This lever sits on a robot's elbow shaft and passes the level attitude from a rear rod to a front rod. Positions are from the elbow axis and, sideways, from the robot's middle plane, in mm.

- Front pin 395 forward and 295 up; rear pin 470 back and 200 up. Both have 55 journals and 104 heads with four M6 screws on an 84 circle.
- The front rod's eye lies 132 to 200 sideways, the rear rod's 234 to 302.
- The shaft carries two taper roller bearings, 140 outside and 28.25 wide, with the outer rings' backs at 178 and 192. A 95 × 140 × 12 seal lies on the inner side.
- The arm's face is at 133; shaft and nut, 100 across, end at 240.
- A lid closes the outer end: 140 spigot, six M8 on a 162 circle.
- Each rod pulls up to 4.1 kN at rest; allow 8 kN either way.
- Dusty hall; the bearings are regreased. 200 a year.

The two rods leave a gap from 200 to 234, so the lever is a flat plate in that gap: 29 thick at its pins, between 202 and 232. The rods then run on opposite faces, and each pin's head sits on the face away from its rod.

The hub must hold both bearings, the seal, the nut and the lid. It therefore runs from 136, 3 clear of the arm, to 246. Its seats are 42 and 54 deep, with a 14 rib between them that sets the bearings apart.

A wide plate with a long hub and raised bosses suits sand casting, here in ductile iron. It parts in the plate's middle, and one straight core opens the hub. Pockets in both arms leave 18 of thickness between the rims. Hub and pin seats are bored from each side, and a nipple under the hub greases both bearings.

The part in build123d (millimetres):

```python
"""Bell crank."""

import math
from collections import namedtuple
from functools import cache
from build123d import *

LEVEL_REAR = (470, 200)  # the rear pin from the elbow axis: x to the rear, z up
LEVEL_FRONT = (-395, 295)  # the front pin, likewise
DRAFT = 1.5
STOCK = 3  # on every cast face that is machined
LEAD_IN = 1  # at the mouth of every seat
EDGE_BREAK = 0.5  # on the cut edges that a hand meets
PRESS = 0.02  # the usual interference of bearing rings; the outer rings in this hub have four times this
CLAMP_HOLE = 9  # the castings are screwed to the machine's table through these
Metric = namedtuple("Metric", "pitch core clear head sink key")
M = {3: Metric(0.5, 2.5, 3.4, 5.5, 6.7, 2.5), 4: Metric(0.7, 3.3, 4.5, 7, 9, 3), 6: Metric(1, 5, 6.6, 10, 13.5, 5), 8: Metric(1.25, 6.8, 9, 13, 18, 6),
     10: Metric(1.5, 8.5, 11, 16, 22.5, 8), 12: Metric(1.75, 10.2, 13.5, 18, 27, 10), 16: Metric(2, 14, 17.5, 24, 34, 14)}
GREASE_WAY = 3
Rollers = namedtuple("Rollers", "cone cup cone_r cup_r d count angle lean apex reach")  # from the bearing's data sheet
Taper = namedtuple("Taper", "bore outer width journal seal rib nut nut_width pitch rollers")
SMALL = Taper(45, 75, 20, 55, 8, 66, 60, 12, 1.5, Rollers(20, 15.5, 1, 1, 7, 22, 14.7, 13.2, -120, 133))  # 32009
LARGE = Taper(80, 140, 28.25, 100, 12, 126, 100, 18, 2, Rollers(26, 22, 2.5, 2, 14.1, 21, 15.996, 14.195, -202.961, 224.28))  # 30216
LARGE_BORE = LARGE.outer - 4 * PRESS
LARGE_SEAT = 42
EYE_WIDTH = 68
PLATE = 30
EYE_GAP = 2
PIN_SCREWS, PIN_SCREW_CIRCLE = 4, 84
PIN_BOSS_R = 56
BELL_HUB = (136, 246)  # its two faces
BELL_CAP_CIRCLE = 162
WRIST_PLATE_Y = 100  # sideways, where the plate at the front rod's other end begins; the rod runs beside it
TOP_ROD_Y = WRIST_PLATE_Y + PLATE + EYE_GAP + EYE_WIDTH / 2
BELL_Y = TOP_ROD_Y + EYE_WIDTH / 2 + EYE_GAP
Round = namedtuple("Round", "x z r")  # an outline runs round this circle
Hole = namedtuple("Hole", "place d depth thread thread_depth sink reamed pitch", defaults=(0, 0, 0, False, 0))  # drilled along -z of its place
Seat = namedtuple("Seat", "place face_d bores cored rim", defaults=((), 0, 0))  # a faced boss and its bores (diameter, depth), along -z of its place; rim: the radius of its outer edge, if that is broken
LEAN = math.tan(math.radians(DRAFT))


def near(x, y, z):
    """A place whose z points to the near side."""
    return Location((x, y, z), (90, 0, 0))


def far(x, y, z):
    """A place whose z points to the far side."""
    return Location((x, y, z), (-90, 0, 0))


def ring(circle, count, first=0, z=0):
    return [Rot(0, 0, first + 360 * k / count) * Pos(circle / 2, 0, z) for k in range(count)]


def outline(*points):
    """A face through corners (x, z) or (x, z, radius) and round the circles among them, counter-clockwise."""
    stations = [(Vector(p[0], p[1]), p.r if isinstance(p, Round) else 0) for p in points]
    runs = []
    for (a, ra), (b, rb) in zip(stations, stations[1:] + stations[:1]):
        out = (b - a).normalized().rotate(Axis.Z, -math.degrees(math.acos((ra - rb) / (b - a).length)))
        runs.append((a + out * ra, b + out * rb))
    with BuildSketch() as sketch:
        with BuildLine():
            for k, (start, end) in enumerate(runs):
                Line(start, end)
                if stations[(k + 1) % len(runs)][1]:
                    TangentArc(end, runs[(k + 1) % len(runs)][0], tangent=end - start)
        make_face()
        for p in points:
            if len(p) == 3 and not isinstance(p, Round):
                fillet(sketch.vertices().sort_by_distance((p[0], p[1], 0))[0], p[2])
    return sketch.face()


def raised(face, height, edge=0, draft=DRAFT):
    """The face drawn up along z with draft, its top edge rounded."""
    with BuildPart() as part:
        extrude(face, height, dir=(0, 0, 1), taper=draft)
        if edge:
            fillet(part.edges().group_by(Axis.Z)[-1], edge)
    return part.part


def slab(face, y0, y1, edge=0, draft=DRAFT):
    """A side outline that is true at y0 and narrows toward y1."""
    solid = near(0, y0, 0) * raised(face, abs(y1 - y0), edge, draft)
    return solid if y1 < y0 else solid.mirror(Plane.XZ.offset(-y0))


def turned(profile):
    """A solid of revolution about z from points (radius, z) or (radius, z, fillet)."""
    with BuildPart() as part:
        revolve(Plane.XZ * outline(*profile), Axis.Z)
    return part.part


def boss(x, z, radius, y0, y1, edge=0, draft=DRAFT):
    """A round boss along y, of this radius at y0."""
    height = abs(y1 - y0)
    rim = (radius - height * math.tan(math.radians(draft)), height)
    return (near if y1 < y0 else far)(x, y0, z) * turned([(0, 0), (radius, 0), (*rim, edge) if edge else rim, (0, height)])


def bore_core(x, y0, y1, d):
    """A core along y with its two prints."""
    return far(x, 0, 0) * turned([(0, y0 - 30), (d / 2 - 1, y0 - 30), (d / 2, y0), (d / 2, y1), (d / 2 - 1, y1 + 30), (0, y1 + 30)])


def tapped(places, size, depth, through=0):
    return [Hole(p, M[size].core, through or depth + 3 * M[size].pitch, size, through or depth) for p in places]


def plain(places, d, depth, sink=0):
    return [Hole(p, d, depth, sink=sink) for p in places]


def drill(holes):
    """Cuts these holes in the part that is being built."""
    tools = []
    for h in holes:
        r, wide = h.d / 2, (h.thread or h.d) / 2
        mouth = [(h.sink / 2, 0), (wide, wide - h.sink / 2)] if h.sink else [(wide, 0)]
        step = [(wide, -h.thread_depth), (r, -h.thread_depth)] if 0 < h.thread_depth < h.depth else []
        tools.append(h.place * turned([(0, 0), (0, -h.depth), (r if step else wide, -h.depth), *step[::-1], *mouth[::-1]]))
    add(tools, mode=Mode.SUBTRACT)


def machine(*sides):
    """Faces and bores these seats in the part that is being built."""
    tools = []
    for s in [s for seats in sides for s in seats]:
        steps, top = [], -LEAD_IN
        for d, depth in s.bores:
            steps += [(d / 2, top), (d / 2, -depth)]
            top = -depth
        mouth = [(s.bores[0][0] / 2 + LEAD_IN, 0)] if s.bores else []
        face = [(s.face_d / 2, 2 * STOCK + 6), (s.face_d / 2, 0)] if s.face_d else [(mouth[0][0], 2 * STOCK + 6)]
        tools.append(s.place * turned([(0, 2 * STOCK + 6), *face, *mouth, *steps, (0, top if s.bores else 0)][::-1]))
    add(tools, mode=Mode.SUBTRACT)
    circles = edges().filter_by(GeomType.CIRCLE)
    if rims := [e for seats in sides for s in seats if s.rim for e in circles if abs(e.radius - s.rim) + (e.arc_center - s.place.position).length < EDGE_BREAK]:
        chamfer(rims, EDGE_BREAK)


def clamp_holes(points, reach=400):
    """Holes along y through everything at these (x, z)."""
    return plain([near(x, -reach, z) for x, z in points], CLAMP_HOLE, 2 * reach)


def pin_seat(place, depth, rise, cored=0):
    """rise: the height over which its boss has narrowed by the draft."""
    return Seat(place, 2 * PIN_BOSS_R + 4, ((SMALL.journal, depth),), cored, PIN_BOSS_R - 1 - rise * LEAN)


def pin_holes(place):
    return tapped([place * p for p in ring(PIN_SCREW_CIRCLE, PIN_SCREWS, 45)], 6, 14)


def on_rim(angle, radius, z=0):
    """A place on a round face about z, whose own z points outward."""
    return Rot(0, 0, angle) * Pos(radius, 0, z) * Rot(0, 90, 0)


def grease_holes(place, depth):
    return [Hole(place, M[6].core, 8.5, 6, 7), Hole(place, GREASE_WAY, depth)]


BELL_FRONT_PIN = far(LEVEL_FRONT[0], BELL_Y + PLATE, LEVEL_FRONT[1])
BELL_REAR_PIN = near(LEVEL_REAR[0], BELL_Y, LEVEL_REAR[1])
BELL_FACES = [near(0, BELL_HUB[0], 0), far(0, BELL_HUB[1], 0)]
BELL_HUB_R, BELL_MIDDLE = 97, BELL_Y + PLATE / 2
BELL_RIMS = [BELL_HUB_R - abs(y - BELL_MIDDLE) * LEAN for y in BELL_HUB]
BELL_CAP_SEAT = 54  # deep enough for nut and cap
BELL_RIB, BELL_CORE = BELL_HUB[1] - BELL_HUB[0] - LARGE_SEAT - BELL_CAP_SEAT, LARGE.rib - 2 * STOCK
BELL_SEATS = {"near": [Seat(BELL_FACES[0], 196, ((LARGE_BORE, LARGE_SEAT), (LARGE.rib, LARGE_SEAT + BELL_RIB + 1)), BELL_CORE, BELL_RIMS[0]), pin_seat(BELL_REAR_PIN, PLATE + 3, PLATE / 2)],
              "far": [Seat(BELL_FACES[1], 196, ((LARGE_BORE, BELL_CAP_SEAT),), BELL_CORE, BELL_RIMS[1]), pin_seat(BELL_FRONT_PIN, PLATE + 3, PLATE / 2)]}
BELL_CLAMPS = clamp_holes([(-215, 172), (-110, 95), (150, 50), (330, 130)])
BELL_NIPPLE = BELL_FACES[0] * on_rim(-90, 96.3, -LARGE_SEAT - 7)
BELL_HOLES = [*grease_holes(BELL_NIPPLE, 36), *pin_holes(BELL_FRONT_PIN), *pin_holes(BELL_REAR_PIN), *tapped([BELL_FACES[1] * p for p in ring(BELL_CAP_CIRCLE, 6)], 8, 16)]


@cache
def bell_crank_outside():
    middle = BELL_MIDDLE
    side_view = outline(Round(0, 0, 116), Round(*LEVEL_REAR, 70), (55, 146, 90), Round(*LEVEL_FRONT, 62))
    pockets = [outline((-332, 256, 8), (-115, 52, 10), (-30, 146, 10)), outline((135, -12, 14), (385, 122, 14), (362, 198, 14), (95, 122, 14))]
    with BuildPart() as part:
        add([slab(side_view, middle, y, 4) for y in (BELL_Y + 1, BELL_Y + PLATE - 1)])
        add([boss(0, 0, BELL_HUB_R, middle, y) for y in (BELL_HUB[0] - STOCK, BELL_HUB[1] + STOCK)])
        add([boss(*LEVEL_FRONT, PIN_BOSS_R - 1, middle, BELL_Y + PLATE + STOCK), boss(*LEVEL_REAR, PIN_BOSS_R - 1, middle, BELL_Y - STOCK)])
        add([slab(p, BELL_Y + PLATE, middle + 4, 4, 8) for p in pockets], mode=Mode.SUBTRACT)
    return part.part


def bell_crank_core():
    return bore_core(0, BELL_HUB[0] - STOCK, BELL_HUB[1] + STOCK, BELL_CORE)


with BuildPart() as part:
    add(bell_crank_outside())
    add(bell_crank_core(), mode=Mode.SUBTRACT)
    machine(*BELL_SEATS.values())
    drill(BELL_CLAMPS + BELL_HOLES)

result = part.part
```
